Each of two tilt cylinders on a roll manipulator hangs by its rear clevis from a lug standing on a cross beam. Take the back edge of the beam's top face as datum: the beam offers 45 mm of depth, and the clevis pin lies 125 mm forward and 158 mm up. The pin is 20 mm, in a bronze bush 24 mm outside and 25 mm long, which fills the clevis's slot. The cylinder's 108 mm square end starts 32 mm below the pin and swings 3° either way. It pushes up with at most 6.3 kN. The shop needs 120 lugs a year.

The cylinder's end fills the space under the pin, so the lug has to rise behind it and reach over the top. Its front edge stays at least 7 mm behind the swinging end, and the rounded inner corner clears it by nearly 2 mm. Under the pin it stops 25 mm down, which leaves 7 mm to the clevis's base.

The foot uses all 45 mm of the beam and is the most heavily bent section. There the push acts up to 111 mm off the middle, 8 of them from the 3° swing: 6.3 kN × 111 mm / 5,360 mm³ = 130 MPa, plus 9 of direct pull. That asks for S355 and 15.88 mm plate, which also fits the 25 mm slot with room on both sides.

The profile is laser-cut, with rounded corners, up to 45 mm at the back. The 24 mm hole is bored before welding, to give the bush a true press seat. The bush is longer than the plate is thick, so it, not the plate, locates the clevis sideways.

CAD program (CadQuery, mm):

```python
"""Cylinder lug, lying flat: x points forward and y up. The back edge of the beam's top face is at x = 30, y = 700."""

import cadquery as cq

T16 = 15.88
BUSH_OUTER = 24
POST_X = 60
BEAM_W = 45
BEAM_H = 30
BEAM_Z = 685
TILT_TOP = (155, 858)


def plate(*points, thickness, hole_d, places):
    """A plate through (x, y), with a third number where a corner is rounded, and round holes at the places."""
    body = (
        cq.Workplane("XY")
        .polyline([p[:2] for p in points])
        .close()
        .pushPoints(places)
        .circle(hole_d / 2)
        .extrude(thickness)
    )
    for p in points:
        if len(p) > 2:
            corner = cq.selectors.NearestToPointSelector((p[0], p[1], thickness / 2))
            body = body.edges("|Z").edges(corner).fillet(p[2])
    return body


x, z = TILT_TOP
front, foot = POST_X / 2, BEAM_Z + BEAM_H / 2

result = plate(
    (front, foot),
    (front + BEAM_W, foot),
    (92, z - 27, 12),
    (x + 24, z - 24, 23),
    (x + 24, z + 38, 28),
    (42, z + 34, 45),
    thickness=T16,
    hole_d=BUSH_OUTER,
    places=[TILT_TOP],
)
```
